Along the top of a generator housing's side wall runs a rail that carries the roof bows and works as the wall's upper chord when the housing is lifted; it then takes about 60 kN of compression. From the corner post's inner face as datum, it ends at 8,150 mm, where another rail carries on the line. The wall sheets end 100 mm below the roof sheet's underside, and the rail fills that height. Fifteen bows, 50 mm wide, meet its inner side every 540 mm from 520 mm on, with up to 2.3 kN each. Between 7,005 and 7,935 mm a doorway leaves it without a post; the bow there brings 1.5 kN. Each year 80 are made.

Compression in the lift is the main load, and a closed square section carries it without twisting. I take 100 × 100 × 5 mm in S235, which just fills the height between wall and roof. Its 1,836 mm² see 60,000 / 1,836 = 33 MPa, and the bows hold it sideways every 540 mm, so it does not buckle.

Over the doorway the bow's 1.5 kN at mid-span adds 1.5 × 930 / 4 = 350 Nm, about 6 MPa.

The rail is one sawn length of 8,150 mm, so the butt joint to the next rail lies 215 mm past the doorway and not over it. All faces stay plain: wall, roof and bows are welded on where they meet it, and no holes weaken the chord or let water in.

CAD program (build123d, mm):

```python
"""Long top rail."""

from functools import cache
from build123d import *

POST = (160, 160, 6)
RAIL = (100, 100, 5)
DOOR_X = 7630
SURROUND_W = 1360
CUT = Mode.SUBTRACT


def prism(outline, plane, amount, mode=Mode.ADD, both=False):
    """Extrudes a sketch, or a list of corners, along the plane's normal."""
    with BuildSketch(plane) as sketch:
        add(Face(Wire.make_polygon(outline)) if isinstance(outline, list) else outline)
    extrude(sketch.sketch, amount=amount, dir=plane.z_dir, both=both, mode=mode)


def hollow_section(w, h, wall):
    with BuildSketch() as sketch:
        RectangleRounded(w, h, 2 * wall)
        RectangleRounded(w - 2 * wall, h - 2 * wall, wall, mode=CUT)
    return sketch.sketch


def member(section, plane, length, both=False):
    """A sawn length of a section."""
    with BuildPart() as part:
        prism(section, plane, length / 2 if both else length, both=both)
    return part.part


@cache
def make_long_top_rail():
    return member(hollow_section(*RAIL), Plane.YZ, DOOR_X + SURROUND_W / 2 - POST[0])


result = make_long_top_rail()
```
